Each of the four poles of a servo motor's power socket needs a conductor from the cable's plug into the housing, for 1.1 A steadily and 3.3 A at peak. Measured from the housing's top face and the plug's centreline, the plug comes down to a plastic floor at 3.7 mm, inside a shroud that ends at 8.5, and takes tabs of 1.2 x 0.6 mm; the way through the metal wall is centred 3.7 mm further back. Below, three are soldered to the sides of 1 mm posts that lie front to back, 7.4 to 8.6 mm under the face, and the earth, mounted 0.5 mm higher, to a lug at 6 to 8.6 mm; none may shift in the plastic when the plug is pushed on; at 50,000 motors that makes 200,000 a year.

Plug and solder joint lie in one upright plane, so the whole conductor is a flat blank from 0.6 mm brass strip, without a bend. It is gold-plated for the plug.

The tab is 1.2 mm wide and ends at 7.3 mm. That puts 3.6 mm above the floor, and keeps the tip 1.2 mm below the shroud's rim, or 0.7 for the earth. A crank between 1.5 and 2.7 mm leads back to the tail. It lies wholly in the plastic, and its shoulders take the push and pull of the plug.

The tail runs straight down to 9.2 mm below the face. The lowest post's underside is at 8.6 + 0.5 = 9.1, so one length serves every pole.

The section is 0.72 mm² throughout, which gives 4.6 A/mm² at peak. All corners are rounded by 0.3 mm, and at the tip this leads the tab into its receptacle.

The model, in FreeCAD:

```python
"""Power contact."""

import FreeCAD as App
import Part
from FreeCAD import Vector

window_y = 37.7
socket_y = 34
tab_size = (1.2, 0.6)
contact_tip, contact_crank, contact_end = 7.3, 1.5, -9.2  # heights from the housing's top face: the tip, the crank's underside, the tail's end; 0.7 of resin lies between the tail's front edge and the pins of the motor's coils


def contact_outline():
    """The blank lies flat: X runs to the motor's back and Y up, from the plug's centreline at the housing's top face. Tab, a crank that anchors it in the plastic, and a tail that reaches down to the solder joint."""
    tab = tab_size[0] / 2
    front, back = window_y - socket_y - tab, window_y - socket_y + tab
    points = [(-tab, contact_tip), (-tab, contact_crank), (front, contact_crank), (front, contact_end), (back, contact_end), (back, contact_crank + 2 * tab),
              (tab, contact_crank + 2 * tab), (tab, contact_tip)]
    return Part.Face(Part.makePolygon([Vector(x, y, 0) for x, y in points + points[:1]]))


tab = contact_outline().extrude(Vector(0, 0, tab_size[1]))
corners = [e for e in tab.Edges if e.BoundBox.ZLength > tab_size[1] / 2]
tab = tab.makeFillet(tab_size[1] / 2, corners)

result = tab
Part.show(result)
```
